- Rear cover of a robot joint motor; it guards the circuit board and cools its power transistors. z = 0 is the mounting face, and the rear is negative.
- Room: 99 mm across, to z −55.
- Shell: rear face z −35; four posts end at z −41, 76.85 mm across outside, with M2.5 threads at radius 35, angles 24, 156, 204 and 336°.
- Board: z −41 to −42.6, 38 mm radius, with a round-ended notch 7 mm wide at each of the four M2.5 threads, in to radius 31.5.
- Transistor pairs at x −13.5, 0 and 13.5, y −13.5, tops at z −43.6; 1.5 mm soft pads go behind them.
- Power socket at 90°: 9.9 mm wide, z −41 to −35.8, mouth at radius 39.2.
- Signal sockets at 63 and 117°, mouths at radius 39.5, on board tabs 10.6 mm wide.
- Motor plugs at −y: the phase plug, 11.5 mm wide about x 0, z −41 to −35.8, reaches y −40; the thermistor's, x 9.2 to 13.2, z −41 to −38.1, reaches y −35.4. Their leads turn back from the shell at y −47.
- Dry indoor use; 1,500 a year.

Heat and a mostly round shape point to aluminium: a cup turned from 6061, milled, drilled in a jig and black anodised.

The cup is 80 mm outside with a 77 mm bore, a 1.5 mm wall that fits over the posts. Its floor is 1.2 mm thick and starts at z −44.8. That leaves 1.2 mm behind the transistors, so each 1.5 mm pad is squeezed by 0.3 mm.

An inner ledge is milled away except for four bosses, 6 mm wide, at the screws. They seat on the posts, and the rim stops 0.15 mm short of the shell, so the screws clamp at one place only.

The leads need room beyond the round wall. I turn a conical flange at the rim and mill off all but a hood 29 mm wide, which slopes at 30° and stays inside 98.6 mm. A pocket 26 mm wide below it takes the phase plug, and a round hollow takes the leads' bend. The thermistor's plug stays inside the bore: its outer corner lies at radius 37.8, and the bore's is 38.5. Three windows open to the other sockets.

The part in CadQuery (millimetres):

```python
"""Driver cover."""

import cadquery as cq
from math import cos, dist, hypot, radians, sin, tan

CLEARANCE = {2: 2.2, 2.5: 2.7, 3: 3.4}
COVER_PLAY = 0.15
LEAD_IN = 0.3
CASE_D = 99
RIM_CHAMFER = 0.6
SHELL_END_Z = -35
POST_Z = -41
POST_SCREW_R = 35
COVER_SCREW_ANGLES = (24, 156, 204, 336)
COVER_D, COVER_BORE, COVER_LEDGE_D, COVER_END_Z, COVER_T = 80, 77, 63, -46, 1.2
COVER_M = 2.5
COVER_SINK = 5.6
COVER_BOSS_W = 6
COVER_CORNER = 2.6
BOARD_T = 1.6
BOARD_Z = POST_Z - BOARD_T
POWER_ANGLE = 90
SIGNAL_ANGLES = (63, 117)
TAB_W = 10.6
WINDOW_Z = POST_Z - 0.3
WINDOWS = [(POWER_ANGLE, 11, WINDOW_Z), *((a, TAB_W + 0.6, BOARD_Z - 0.2) for a in SIGNAL_ANGLES)]  # angle, width and sill
HOOD_D, HOOD_W, HOOD_Z, HOOD_SLOPE, HOOD_FILLET = 98.6, 29, -42.4, 30, 5.2  # the cover's hood over the motor's plugs and leads
PLUG_ROOM_R, PLUG_ROOM_W = 43.6, 26
LEAD_ROOM_D, LEAD_ROOM_L, LEAD_ROOM_Y = 8, 9, -43.4


def polar(r, angle):
    return r * cos(radians(angle)), r * sin(radians(angle))


def circle_of(r, angles):
    return [polar(r, a) for a in angles]


def chamfered(profile):
    """A turned profile's (diameter, z) points; a third number chamfers that corner."""
    points = []
    for k, (d, z, *size) in enumerate(profile):
        if not size:
            points.append((d, z))
            continue
        for other in (profile[k - 1], profile[(k + 1) % len(profile)]):
            share = size[0] / dist((d / 2, z), (other[0] / 2, other[1]))
            points.append((d + (other[0] - d) * share, z + (other[1] - z) * share))
    return points


COVER_FLOOR_Z, COVER_RIM_Z = COVER_END_Z + COVER_T, SHELL_END_Z - COVER_PLAY  # it seats on the posts, not on its rim
COVER_INSIDE = [(COVER_BORE, COVER_RIM_Z, LEAD_IN), (COVER_BORE, POST_Z), (COVER_LEDGE_D, POST_Z), (COVER_LEDGE_D, COVER_FLOOR_Z), (0, COVER_FLOOR_Z)]
HOOD_FOOT_Z = COVER_RIM_Z - LEAD_IN
HOOD_TOP_D = HOOD_D - 2 * (HOOD_FOOT_Z - HOOD_Z) * tan(radians(HOOD_SLOPE))
COVER_OUTSIDE = [(0, COVER_END_Z), (COVER_D, COVER_END_Z, RIM_CHAMFER), (COVER_D, HOOD_Z), (HOOD_TOP_D, HOOD_Z), (HOOD_D, HOOD_FOOT_Z), (HOOD_D, COVER_RIM_Z)]


def cover_room():
    """The room between the cover's four screw bosses."""
    height = POST_Z - COVER_FLOOR_Z
    floor = (0, 0, COVER_FLOOR_Z)
    room = cq.Workplane("XY", origin=floor).circle(COVER_BORE / 2).extrude(height)
    boss = (
        cq.Workplane("XY", origin=floor)
        .center(POST_SCREW_R + COVER_BOSS_W, 0)
        .slot2D(3 * COVER_BOSS_W, COVER_BOSS_W)
        .extrude(height)
    )
    for angle in COVER_SCREW_ANGLES:
        room = room.cut(boss.rotate((0, 0, 0), (0, 0, 1), angle))
    return (
        room.edges("|Z")
        .filter(lambda e: hypot(e.Center().x, e.Center().y) > COVER_BORE / 2 - 1 and abs(e.Center().y) > 1)
        .fillet(COVER_CORNER)
    )


def cover_outline():
    """The round wall, and the hood's flanks, which run on past its tip."""
    height = SHELL_END_Z - HOOD_Z
    flank = CASE_D / 2 + 1
    hood = cq.Workplane("XY", origin=(0, -flank, HOOD_Z)).box(HOOD_W, flank, height, centered=(True, False, False))
    return (
        cq.Workplane("XY", origin=(0, 0, HOOD_Z))
        .circle(COVER_D / 2)
        .extrude(height)
        .union(hood)
        .edges("|Z")
        .filter(lambda e: -COVER_D / 2 < e.Center().y < -1)
        .fillet(HOOD_FILLET)
    )


def plug_room():
    height = SHELL_END_Z - WINDOW_Z
    sides = cq.Workplane("XY", origin=(0, -COVER_LEDGE_D / 2 - PLUG_ROOM_R, WINDOW_Z)).box(
        PLUG_ROOM_W, PLUG_ROOM_R, height, centered=(True, False, False)
    )
    return (
        cq.Workplane("XY", origin=(0, 0, WINDOW_Z))
        .circle(PLUG_ROOM_R)
        .extrude(height)
        .intersect(sides)
        .edges("|Z")
        .fillet(COVER_CORNER)
    )


def lead_room():
    r, x = LEAD_ROOM_D / 2, LEAD_ROOM_L / 2
    mid = r * sin(radians(45))
    return (
        cq.Workplane("XY", origin=(0, LEAD_ROOM_Y, COVER_RIM_Z))
        .moveTo(-x - r, 0)
        .threePointArc((-x - mid, -mid), (-x, -r))
        .lineTo(x, -r)
        .threePointArc((x + mid, -mid), (x + r, 0))
        .close()
        .revolve(180, (0, 0, 0), (1, 0, 0))
    )


cover = (
    cq.Workplane("XZ")
    .polyline([(d / 2, z) for d, z in chamfered(COVER_INSIDE + COVER_OUTSIDE)])
    .close()
    .revolve(360, (0, 0, 0), (0, 1, 0))
)
around_hood = (
    cq.Workplane("XY", origin=(0, 0, HOOD_Z))
    .circle(CASE_D / 2)
    .extrude(SHELL_END_Z - HOOD_Z)
    .cut(cover_outline())
)
cover = cover.cut(around_hood, clean=False).cut(cover_room(), clean=False)
for angle, width, sill in WINDOWS:
    window = (
        cq.Workplane("XY", origin=(0, 0, sill))
        .box(COVER_D, width, SHELL_END_Z - sill, centered=(False, True, False))
        .rotate((0, 0, 0), (0, 0, 1), angle)
    )
    cover = cover.cut(window, clean=False)
# Under the hood: room for the phase plug, and a round hollow for the leads' bend
cover = cover.cut(plug_room(), clean=False).cut(lead_room(), clean=False)
cover = (
    cover.faces("<Z")
    .workplane(origin=(0, 0, COVER_END_Z))
    .pushPoints(circle_of(POST_SCREW_R, COVER_SCREW_ANGLES))
    .cskHole(CLEARANCE[COVER_M], COVER_SINK, 90, clean=False)
)

result = cover
```
